Behind the end wall of a battery pack, a live metal strip of 27 × 12 mm joins two cells, and the wall has two openings, each 6.4 mm wide and 2.4 mm high, centred 9 mm either side of the strip's middle and 4 mm above it. From the middle of the strip's upper edge a live lug, 3 mm wide and with a wire soldered to it, stands up a further 2.5 mm. This part keeps anything that enters there off the strip. Plastic hooks in the openings bend inwards during assembly and leave 0.5 mm in front of the strip; housing ribs begin 6.7 mm above its middle, the nearest 6.9 mm to either side, and the housing's inner face lies 9.4 mm above it. The part must stay in place by itself while the cells are lowered into the housing, and 30,000 are needed a year.

With only 0.5 mm to spare, a sheet is the obvious form. Fish paper 0.3 mm thick insulates, resists being scuffed by the hooks and leaves 0.2 mm of the gap free. Its adhesive back holds it on the strip during assembly.

The sheet is 32 × 13 mm, so it overlaps the strip by 2.5 mm at each end and 0.5 mm along each long edge. Its upper edge is 6.5 mm above the middle: 1.3 mm past the top of the openings and 0.2 mm short of the ribs.

A plain rectangle would not cover the lug: 2 mm of it would stand bare above the upper edge, 4.3 mm to the side of each opening, where a thin wire pushed in aslant can touch it. So the sheet has a tab 8 mm wide in the middle of its upper edge, reaching 9 mm above the strip's middle. This covers the lug with 0.5 mm to spare, passes between the ribs with 2.9 mm free on either side and ends 0.4 mm short of the housing's inner face.

Corners have a 4 mm radius, 2 mm on the tab, which still covers the corners of strip and lug and gives no sharp point to peel. A steel-rule die cuts it from adhesive-backed sheet.

The model, in OpenSCAD:

```openscad
// End insulator.

$fn = 96;

PAPER_T = 0.3;
SHIELD = [32, 13, 4];  // width, length, corner radius
LUG_TAB = [8, 9, 2];   // covers the strip's lug; its length counts from the strip's middle

module sheet_outline(width, length, radius) {
    offset(r = radius)
        offset(delta = -radius)
            square([width, length], center = true);
}

linear_extrude(height = PAPER_T)
    union() {
        sheet_outline(SHIELD[0], SHIELD[1], SHIELD[2]);
        translate([0, LUG_TAB[1] / 2])
            sheet_outline(LUG_TAB[0], LUG_TAB[1], LUG_TAB[2]);
    }
```
